This is the top of a vibration-isolated measuring table for a metrology laboratory. Our shop laps stone and fabricates steel, and sells 40 tables a year. Positions are from the middle, with +y to the rear.

- The working face is 1829 x 914 mm and flat within 0.015 mm. Instruments of 8 kN at the middle may bend it 0.02 mm more.
- It rests on four 168 mm discs at x ±810, y ±352.
- Three 24 mm height-sensing pads press on the underside at (−745, −438.5), (−896.5, 287) and (896.5, −287).
- Thirty threaded inserts, 19.7 mm across and 32 mm long (25.5 mm at full diameter), must end below the face and hold 20 Nm.
- Inserts at y 425 and 235: x 0, ±283, ±566, ±849. At y 92 and −80: x ±51, ±334, ±617, ±835.
- Mass is at most 1300 kg. The stand's height will follow the thickness.

The face must be flat within 0.015 mm and stay so. Granite can be lapped to that, does not rust, and holds no welding stress that could relax later. The block is sawn, milled on all faces and core drilled, and its top is lapped.

Thickness comes from bending, FL³/48EI, with 8 kN, a 1620 mm span and E = 50 GPa. At 200 mm the slab bends 0.023 mm, which is over the allowance. At 254 mm it bends 0.011 mm and weighs about 1150 kg. At 300 mm it would weigh about 1350 kg, over the limit.

Threads cut in stone would chip, so the inserts are glued into plain sockets. At 20 mm diameter these leave 0.15 mm all round for epoxy. At 33 mm depth each insert ends 1 mm below the face. The glue sees 20 000/(2π × 9.85² × 25.5), about 1.3 MPa.

All outer edges have a 3 mm chamfer against chipping. It still leaves the sensing pads wholly on flat stone.

The part in FreeCAD (millimetres):

```python
"""Slab."""

import FreeCAD as App
import Part
from FreeCAD import Vector

SLAB_L = 1829
SLAB_W = 914
SLAB_T = 254
SLAB_EDGE = 3
INSERT_PITCH = 283
INSERTS = [(n * INSERT_PITCH, y) for y in (425, 235) for n in range(-3, 4)]
INSERTS += [(side * x, y) for y in (92, -80) for side in (-1, 1) for x in (51, 51 + INSERT_PITCH, 51 + 2 * INSERT_PITCH, 835)]
SOCKET_D, SOCKET_DEPTH = 20, 33

slab = Part.makeBox(SLAB_L, SLAB_W, SLAB_T, Vector(-SLAB_L / 2, -SLAB_W / 2, 0))
slab = slab.makeChamfer(SLAB_EDGE, slab.Edges)
sockets = [
    Part.makeCylinder(SOCKET_D / 2, SOCKET_DEPTH, Vector(x, y, SLAB_T - SOCKET_DEPTH))
    for x, y in INSERTS
]
slab = slab.cut(sockets)

result = slab
Part.show(result)
```
